Each hand of a toy dinosaur has two curved fingers and is made as two halves that meet on the hand's middle plane; this is the half on the robot's right. It hangs on a round peg, 5.9 mm thick, that sticks out sideways from the forearm's wrist and ends 8.8 mm from the middle plane. The forearm is about 11 mm wide there and must fit between the two halves. When the toy is switched off it tips forward onto its hands, and one hand may take the whole 8.8 N, shared by its halves. Fingertips must not be sharp. With two hands a toy, 200,000 of these halves are needed a year.

Two fingers from two halves means that each half carries one finger and half of the palm between them. The finger begins 6.2 mm from the middle plane, which clears the forearm's side by under a millimetre. Below the wrist the half palm fills the space in to the middle plane, where it is glued to its partner.

A blind hole of 6.1 mm takes the wrist peg. It reaches 8.9 mm out, just past the peg's end, and 1.4 mm of plastic covers it.

The hand lands on its knuckle, so the finger is solid: it is 3.6 mm thick and curls back to a tip 28 mm below the wrist. Its outer edges are bevelled by 0.9 mm and the corners of the tip are rounded. A 12.5 mm knuckle thickens the bend.

Everything faces one way or the other along the peg, so the black ABS half leaves a plain two-part mould.

CAD program (FreeCAD, mm):

```python
"""Claw right."""

import math

import FreeCAD as App
import Part
from FreeCAD import Vector

SKIN = 1.4  # panels that lie on a shell, and small cases
SEAM = 0.1  # glue gap, and the play of trapped pieces
DRAFT = math.tan(math.radians(0.7))
WRIST_PEG = 6
FINGER = [(-5, 0), (-4.5, -23), (3, -27, 1), (22, -28, 1.5), (7, -18), (4, -17, 1), (5, 0)]
PALM = [(-7, -5.5, 0.5), (-7, -21, 4), (-1, -25, 1), (13, -22.5, 1.2), (6, -18.5, 1), (-1, -20.5, 1), (-3.3, -18, 1), (-3.3, -7.5, 0.5)]
WRIST_D, KNUCKLE, KNUCKLE_D, CLAW_IN, CLAW_OUT = 13, (0, -23.5), 12.5, 6.2, 10.3


def outline(points, z=0, inset=0):
    """A closed outline through corners (x, y, radius), anticlockwise, drawn in by inset."""
    spots = [Vector(p[0], p[1], z) for p in points]
    ways = [(b - a).normalize() for a, b in zip(spots, spots[1:] + spots[:1])]
    corners = []
    for point, spot, before, after in zip(points, spots, ways[-1:] + ways, ways):
        turn = math.atan2(before.cross(after).z, before.dot(after))
        inward = Vector(0, 0, 1).cross(before + after).normalize()
        spot = spot + inward * (inset / math.cos(turn / 2))
        if len(point) > 2 and point[2]:
            radius = max(point[2] - math.copysign(1, turn) * inset, 0.3)
            reach = radius * math.tan(abs(turn) / 2)
            middle = spot + inward * math.copysign(radius / math.cos(turn / 2) - radius, turn)
            corners.append((spot - before * reach, middle, spot + after * reach))
        else:
            corners.append((spot,))
    edges = []
    for corner, following in zip(corners, corners[1:] + corners[:1]):
        if len(corner) == 3:
            edges.append(Part.Arc(*corner).toShape())
        edges.append(Part.LineSegment(corner[-1], following[0]).toShape())
    return Part.Wire(edges)


def slab(points, *levels):
    """An outline lofted straight through levels (z, inset): draft, chamfers and steps."""
    return Part.makeLoft([outline(points, z, inset) for z, inset in levels], True, True)


def drafted(points, z0, z1, slope=DRAFT):
    """An outline at z0 that grows toward z1; a negative slope shrinks it."""
    return slab(points, (z0, 0), (z1, -slope * abs(z1 - z0)))


def knob(at, d, top):
    """A round boss on the claw, with a chamfered top."""
    side = Part.makeCone(d / 2, d / 2 - 0.1, top - 1.3 - CLAW_IN, Vector(*at, CLAW_IN))
    chamfer = Part.makeCone(d / 2 - 0.1, d / 2 - 1.3, 1.3, Vector(*at, top - 1.3))
    return side.fuse(chamfer)


def claw_blank():
    finger = slab(FINGER, (CLAW_IN, 0), (CLAW_OUT - 1.4, 0.1), (CLAW_OUT - 0.5, 0.9))
    claw = finger.multiFuse([knob((0, 0), WRIST_D, CLAW_OUT),
                             knob(KNUCKLE, KNUCKLE_D, CLAW_OUT + 0.3)]).removeSplitter()
    claw = claw.multiFuse([drafted(PALM, CLAW_IN, 0, slope=-DRAFT),
                           drafted(PALM, CLAW_IN, CLAW_IN + 1.5, slope=-0.15)]).removeSplitter()
    bore = Part.makeCylinder((WRIST_PEG + SEAM) / 2, CLAW_OUT - SKIN - CLAW_IN, Vector(0, 0, CLAW_IN))
    return claw.cut(bore).removeSplitter()


result = claw_blank().mirror(Vector(0, 0, 0), Vector(0, 0, 1))
Part.show(result)
```
